A satellite receiver and compass module, a round board 40 mm across and 2 mm thick, needs a lower shell on a drone's mast. The module has two 2.4 mm notches at radius 19.6, at 0 and 160 degrees. The plate below has matching 2.4 mm holes, 1.6 mm deep, and the shell is stuck to it with a 36 mm disc of tape, 2 mm thick. The compass must keep its direction to that plate. Two screw heads, 5.7 mm across and 1.65 mm high, stand on the plate 25 mm from the centre. A cable leaves at 180 degrees through a boot with a 4.2 mm neck, centred 3.8 mm above the shell's underside. A lid closes the top. Spacers allow at most 62 mm across. It sits in full sun, and we build 20,000 a year.

Full sun decides the plastic: ASA keeps its strength outdoors where ABS turns brittle. The shell is a moulded dish, 46 mm across and 6 mm high, with 1.2 mm walls and 1 degree of draft.

Tape alone could let the compass creep round, so two pegs go both ways through the floor. Upward they stand 2 mm into the module's notches. Downward they reach 3.4 mm, through the tape's thickness and 1.4 mm into the plate. They stand just outside the 36 mm disc, and at 0 and 160 degrees they fit one way only.

The dish overhangs the two screw heads, but the tape lifts it at least 0.35 mm clear of them. The cable's notch is open at the rim, so the boot drops in from above and a wedge on the tool's core can form it. Its sides lean 3 degrees for that. A 1.5 mm radius runs round the underside.

The model, in CadQuery:

```python
"""Puck base."""

import math
import cadquery as cq

DRAFT, SHUT_OFF, ROOT_FILLET = 1, 3, 0.5  # shut-off is the draft where the mould's halves slide on each other
TAPE_T = 2
PUCK_D = 46
PUCK_SEAM = 6
PUCK_WALL = 1.2
PUCK_CABLE_Z = 3.8
BOOT_NECK = 4.2
MODULE_T = 2
PEG_D = 2.2
PEG_AT = 19.6
PEG_ANGLES = (0, 160)
PEG_DEPTH = 1.4
FOOT_FILLET = 1.5


def polar(radius, angle):
    return radius * math.cos(math.radians(angle)), radius * math.sin(math.radians(angle))


def lean(height, angle=DRAFT):
    return height * math.tan(math.radians(angle))


def setback(radius, angle=DRAFT):
    """How far from the corner a fillet between a floor and a drafted wall begins."""
    return radius * math.tan(math.radians(90 - angle) / 2)


PEGS = [polar(PEG_AT, angle) for angle in PEG_ANGLES]


def puck_notch():
    half = BOOT_NECK / 2
    top, low = PUCK_SEAM, PUCK_CABLE_Z - half - 0.05
    wide = half + lean(top - low, SHUT_OFF)
    return (
        cq.Workplane("YZ", origin=(-PUCK_D / 2, 0, 0))
        .polyline([(-half, low), (half, low), (wide, top), (-wide, top)])
        .close()
        .extrude(3, both=True)
        .edges("|X and <Z")
        .fillet(2)
    )


rim, inner = PUCK_D / 2, PUCK_D / 2 - PUCK_WALL
foot, root = rim - lean(PUCK_SEAM), inner - lean(PUCK_SEAM - PUCK_WALL)
foot_back, root_back = setback(FOOT_FILLET), setback(ROOT_FILLET)
foot_x, foot_z = polar(foot_back, 90 - DRAFT)
root_x, root_z = polar(root_back, 90 - DRAFT)

base = (
    cq.Workplane("XZ")
    .moveTo(0, 0)
    .lineTo(foot - foot_back, 0)
    .tangentArcPoint((foot + foot_x, foot_z), relative=False)
    .lineTo(rim, PUCK_SEAM)
    .lineTo(inner, PUCK_SEAM)
    .lineTo(root + root_x, PUCK_WALL + root_z)
    .tangentArcPoint((root - root_back, PUCK_WALL), relative=False)
    .lineTo(0, PUCK_WALL)
    .close()
    .revolve(360, (0, 0, 0), (0, 1, 0))
    .cut(puck_notch())
)

# The pegs reach up into the module and down into the plate below
down = TAPE_T + PEG_DEPTH
peg_up = cq.Solid.makeCone(PEG_D / 2, PEG_D / 2 - lean(MODULE_T), MODULE_T)
peg_down = cq.Solid.makeCone(PEG_D / 2, PEG_D / 2 - lean(down, 0.5), down, dir=cq.Vector(0, 0, -1))
for x, y in PEGS:
    base = base.union(cq.Workplane(obj=peg_up.translate(cq.Vector(x, y, PUCK_WALL))))
    base = base.union(cq.Workplane(obj=peg_down.translate(cq.Vector(x, y, 0))))

result = base
```
